When all the doors of our charging cart are open, its balance moves forward. We need a weight under the rear of the base to bring it back: at least 4 kg, with its centre no more than 50 mm from the cart's rear face.

The space is a shallow pocket under the base sheet. It is 316 mm long between two caster channels and 25.8 mm deep to the lower edge of the base's skirt. At the rear, the skirt's bend begins 2.4 mm in from the rear face. Toward the front, hooks of other parts hang into the pocket from 89 mm off the rear face.

Two M4 studs point down from the base, 275 mm apart, centred between the channels and 40.5 mm from the rear face. They stand 33.8 mm below the base sheet. The cart is used indoors and rolls over door strips, so the weight mustn't work loose. We need 1,000 a year.

Steel flat bar gives the mass in this shallow pocket without a mould or a casting. I use S235, sawn to length, drilled in a jig and zinc plated.

The section is 75 x 25 mm. At 25 mm thick the bar stays 0.8 mm above the skirt's lower edge. At 75 mm wide and centred on the studs, it ends 3 mm from the rear face, just clear of the skirt's bend.

A length of 310 mm leaves 3 mm at each channel. The mass is 0.31 x 0.075 x 0.025 x 7,850 = 4.6 kg, centred 40.5 mm from the rear face.

Two 5.5 mm holes, 275 mm apart, go straight through. They leave 1.5 mm of play on the M4 studs, enough for the drilling and the studs' positions to differ a little. The studs reach almost 9 mm past the bar, which leaves room for a serrated flange nut, 4.5 mm high, on each. Its teeth grip the bar, so that it doesn't shake loose over the door strips; a plain nut could.

The part in OpenSCAD (millimetres):

```openscad
// Counterweight. The origin is midway between the studs, on the underside of the base sheet; x runs from channel to channel, z up.

$fn = 96;

M4_LOOSE = 5.5;  // leaves 1.5 of play on the M4 studs
WEIGHT = [310, 75, 25];
WEIGHT_SPAN = 275;

WEIGHT_HOLES = [[-WEIGHT_SPAN / 2, 0], [WEIGHT_SPAN / 2, 0]];

eps = 0.01;

module weight() {
    difference() {
        translate([-WEIGHT[0] / 2, -WEIGHT[1] / 2, -WEIGHT[2]])
            cube(WEIGHT);

        for (p = WEIGHT_HOLES)
            translate([p[0], p[1], -WEIGHT[2] - eps])
                cylinder(d = M4_LOOSE, h = WEIGHT[2] + 2 * eps);
    }
}

weight();
```
